The base holds a SCARA arm's shoulder drive on a table. Datum: shoulder axis, table level; +x is rear.

- Table: M10 at x −44, 96, 120, y ±77; Ø6 dowels at (−11, ±83). Foot within 280 × 200.
- Drive: face z 204, Ø110 spigot 10 deep, twelve M6 on Ø125, first at 15°. Its motor (corner radius 52.2, connectors to x 51) hangs to z 54 and must leave downwards.
- Arm: Ø26 pads at radius 88, ±28° from its centreline, z 205.5–213.5. Stop them 3° past ±132°. Its groove clears radius 78.5–102 up to z 214.
- Conduit: M36×1.5 at (140, 0), z 204.
- Rear panel: 104 × 164, seat x 171, centre z 108, M4 at y ±45, z 38/108/178; 78 × 140 opening. M4 earth stud at z 31.5.
- Bottom plate: seat z 5, front R66, 132 wide, rear x 168; M4 at (−43, ±43), (60, ±58), (150, ±58).

Loads: 580 N m tilt, 395 N m torque. 400 yearly.

Stiffness matters and mass doesn't, since this part never moves, so it is cast iron. Sand casting suits 400 a year: one core forms the hollow and its openings, with 1° of draft and walls of about 9 mm.

The roof is 12 mm thick, which gives the conduit thread eight turns. Under the drive it thickens to 19 mm, so the M6 holes, drilled 14.5 deep, stay blind. A lip at the bottom carries the plate's threads and still leaves a front radius of 55.8 mm for the motor's 52.2.

The foot is spot faced to 10 mm under the bolts. Sideways tilt lifts three of them, 167 mm from the far edge: 580 / 0.167 / 3 = 1.2 kN each.

A cast lug, 25 wide and 9 high, stands at the rear. Pad and lug meet 16.8° apart, so the arm stops at 180 − 28 − 16.8 = 135°. The push acts 84 mm from the axis: 395 / 0.084 = 4.7 kN.

The part in CadQuery (millimetres):

```python
"""Base."""

import math
import cadquery as cq

PITCH = {4: 0.7, 5: 0.8, 6: 1}  # ISO 261 coarse threads
CLEAR = {10: 11}  # ISO 273 medium holes
LEAD_IN = 0.5


def polar(r, angle):
    return (r * math.cos(math.radians(angle)), r * math.sin(math.radians(angle)))


def ring(circle, count, start=0):
    return [polar(circle / 2, start + 360 * k / count) for k in range(count)]


def both(*points):
    return [(x, side * y) for x, y in points for side in (-1, 1)]


def slope(angle):
    return math.tan(math.radians(angle))


GEAR_SCREWS = 12
ADAPTER_CIRCLE = 125
ADAPTER_SPIGOT_D = 110
BASE_H, BASE_R, BASE_HALF, BASE_REAR, BASE_WAIST_X = 204, 69.5, 62, 172, 70
BASE_WALL, BASE_ROOF, BASE_RING_T, BASE_LIP_W, BASE_LIP_H = 9, 12, 19, 8, 17
CAST_DRAFT = 1
FOOT_FRONT, FOOT_REAR, FOOT_HALF, FOOT_T, FOOT_R, FOOT_BLEND = -75, 176, 90, 11, 18, 9
BASE_RIB_W, BASE_RIB_OUT, BASE_EDGE = 22, 2, 2
CONDUIT_X = 140
CONDUIT_THREAD = 36
FLOOR_BOLT_Y, FLOOR_BOLT_Z = 77, 10
FLOOR_BOLTS = both((-44, FLOOR_BOLT_Y), (96, FLOOR_BOLT_Y), (120, FLOOR_BOLT_Y))
BASE_LUG, BASE_LUG_TOP = (79.5, 100, 25), 213  # from x, to x, width
PANEL_X = 171
PANEL_Z = 108
PANEL_W = 104
PANEL_H = 164
PANEL_R = 9
WINDOW_W = 78
WINDOW_H = 140
EARTH_Z = 31.5
BOTTOM_Z = 5
BOTTOM_HALF = 66
BOTTOM_REAR = 168
BOTTOM_R = 12
SEAT_GAP = 0.5  # round a lid in its recess


def drill(d, at, face, depth, axis="Z"):
    """Like holes from one face. Depth is signed along the axis; at holds (x, y), or (y, z) for the axis X."""
    if axis == "X":
        plane = cq.Workplane("YZ", origin=(face, 0, 0))
    else:
        plane = cq.Workplane("XY", origin=(0, 0, face))
    return plane.pushPoints(at).circle(d / 2).extrude(depth)


def tap(d, at, face, depth):
    """Blind threads, with the core drilled deeper."""
    drilled = depth + math.copysign(2.5 * PITCH[d], depth)
    return drill(d, at, face, depth).union(drill(d - PITCH[d], at, face, drilled))


def turn(points):
    """Revolves a section of (r, z) about the upright."""
    return cq.Workplane("XZ").polyline(points).close().revolve(360, (0, 0, 0), (0, 1, 0))


def drafted(plan, z0, z1, angle=0):
    """A plan at z0, drawn in by the angle on its way up to z1."""
    return cq.Workplane("XY", origin=(0, 0, z0)).placeSketch(plan).extrude(z1 - z0, taper=angle)


def oblong(x0, x1, width, corner=0):
    plan = cq.Sketch().push([((x0 + x1) / 2, 0)]).rect(x1 - x0, width).reset()
    return plan.vertices().fillet(corner).reset() if corner else plan


def tangent_angle(r, x, y):
    """Where the line from (x, y) touches the circle of radius r about the origin, on its upper side."""
    return math.degrees(math.atan2(y, x) + math.acos(r / math.hypot(x, y)))


def base_plan(grow, corner):
    r, half, rear = BASE_R + grow, BASE_HALF + grow, BASE_REAR + grow
    x, y = polar(r, tangent_angle(r, BASE_WAIST_X, half))
    outline = (
        cq.Workplane("XY")
        .moveTo(x, y)
        .threePointArc((-r, 0), (x, -y))
        .lineTo(BASE_WAIST_X, -half)
        .lineTo(rear, -half)
        .lineTo(rear, half)
        .lineTo(BASE_WAIST_X, half)
        .close()
        .val()
    )
    waist = cq.selectors.BoxSelector((BASE_WAIST_X - 1, -half - 1, -1), (BASE_WAIST_X + 1, half + 1, 1))
    return (
        cq.Sketch()
        .face(outline)
        .vertices(waist)
        .fillet(300)
        .reset()
        .vertices(">X")
        .fillet(corner)
        .reset()
    )


def base_skin():
    spread = (BASE_H - FOOT_T) * slope(CAST_DRAFT)
    skin = drafted(oblong(2 * FOOT_FRONT, 2 * FOOT_REAR, 4 * FOOT_HALF), 0, FOOT_T)
    skin = skin.union(drafted(base_plan(spread, 9), FOOT_T, BASE_H, CAST_DRAFT))
    joint = cq.selectors.BoxSelector(
        (FOOT_FRONT - 5, -FOOT_HALF, FOOT_T - 1), (FOOT_REAR + 5, FOOT_HALF, FOOT_T + 1)
    )
    skin = skin.edges(joint).fillet(FOOT_BLEND)
    skin = skin.intersect(
        drafted(oblong(FOOT_FRONT - 0.3, FOOT_REAR + 0.3, 2 * FOOT_HALF + 0.6, FOOT_R), 0, BASE_H, CAST_DRAFT)
    )
    flanks = skin.faces().filter(lambda f: f.BoundingBox().zmin < 1 < f.BoundingBox().zmax)
    skin = flanks.edges().filter(lambda e: e.BoundingBox().zmin > FOOT_T - 1).fillet(BASE_EDGE)
    skin = skin.faces(">Z").edges().fillet(BASE_EDGE)
    rib = oblong(-BASE_R - BASE_RIB_OUT - spread, -BASE_R + 10, BASE_RIB_W)
    skin = skin.union(drafted(rib, FOOT_T - BASE_EDGE, BASE_H, CAST_DRAFT))
    return skin.union(drafted(oblong(*BASE_LUG, 1), BASE_H, BASE_LUG_TOP))


def base_room():
    """One core: the hollow, its openings above and below, and the rear window with the panel's recess."""
    spread = (BASE_H - BASE_LIP_H) * slope(CAST_DRAFT)
    ring_z, roof_z = BASE_H - BASE_RING_T, BASE_H - BASE_ROOF
    spigot_r = ADAPTER_SPIGOT_D / 2
    panel = cq.Workplane("YZ", origin=(PANEL_X, 0, PANEL_Z))
    window_plan = oblong(-WINDOW_W / 2, WINDOW_W / 2, WINDOW_H, PANEL_R)
    grow = 2 * SEAT_GAP
    panel_plan = oblong(-PANEL_W / 2 - grow, PANEL_W / 2 + grow, PANEL_H + 2 * grow, PANEL_R + grow)
    return (
        drafted(base_plan(spread - BASE_WALL, 9), BASE_LIP_H, roof_z, CAST_DRAFT)
        .faces("<Z or >Z")
        .edges()
        .fillet(3)
        .cut(turn([(0, ring_z), (BASE_R - 4, ring_z), (BASE_R + 12, roof_z + 1), (0, roof_z + 1)]))
        # the adapter's seat, with a lead-in at its mouth
        .union(
            turn(
                [
                    (0, ring_z),
                    (spigot_r, ring_z),
                    (spigot_r, BASE_H - LEAD_IN),
                    (spigot_r + LEAD_IN, BASE_H),
                    (0, BASE_H),
                ]
            )
        )
        .union(drafted(base_plan(spread - BASE_WALL - BASE_LIP_W, 9), 0, BASE_LIP_H))
        .union(panel.placeSketch(window_plan).extrude(-BASE_WALL - 2))
        .union(panel.placeSketch(panel_plan).extrude(BASE_WALL))
    )


def bottom_recess():
    """Round in front, square behind."""
    r, rear = BOTTOM_HALF + SEAT_GAP, BOTTOM_REAR + SEAT_GAP
    return (
        cq.Workplane("XY")
        .moveTo(0, r)
        .threePointArc((-r, 0), (0, -r))
        .lineTo(rear, -r)
        .lineTo(rear, r)
        .close()
        .extrude(BOTTOM_Z)
        .edges("|Z and >X")
        .fillet(BOTTOM_R + SEAT_GAP)
    )


base = base_skin().cut(base_room()).cut(bottom_recess())

# floor bolt holes and their seats, floor dowel holes, jacking threads
base = (
    base.cut(drill(CLEAR[10], FLOOR_BOLTS, 0, FOOT_T + FOOT_BLEND))
    .cut(drill(20, FLOOR_BOLTS, FOOT_T + FOOT_BLEND, FLOOR_BOLT_Z - FOOT_T - FOOT_BLEND))
    .cut(drill(6, both((-11, 83)), 0, FOOT_T + 1))
    .cut(drill(8, both((-61, FLOOR_BOLT_Y)), 0, FOOT_T + 1))
)

# bottom plate, adapter, user and conduit threads
base = (
    base.cut(tap(4, both(polar(61, 135), (60, 58), (150, 58)), BOTTOM_Z, 8))
    .cut(tap(6, ring(ADAPTER_CIRCLE, GEAR_SCREWS, 180 / GEAR_SCREWS), BASE_H, -12))
    .cut(tap(5, both((155, 49)), BASE_H, -7))
    .cut(drill(CONDUIT_THREAD, [(CONDUIT_X, 0)], BASE_H, -BASE_ROOF))
)

# rear panel threads and earth stud thread
panel_taps = [(y, PANEL_Z + z) for y in (-45, 45) for z in (-70, 0, 70)]
base = base.cut(drill(4, panel_taps, PANEL_X, -12, "X")).cut(drill(4, [(0, EARTH_Z)], PANEL_X, -7, "X"))

# front thread and countersink
front_x, front_z = -BASE_R - BASE_RIB_OUT - 1, 170
front_sink = cq.Workplane(
    obj=cq.Solid.makeCone(13 / 2, 13 / 2 - 2.5, 2.5, cq.Vector(front_x, 0, front_z), cq.Vector(1, 0, 0))
)
base = base.cut(drill(8, [(0, front_z)], front_x, 14, "X")).cut(front_sink)

result = base
```
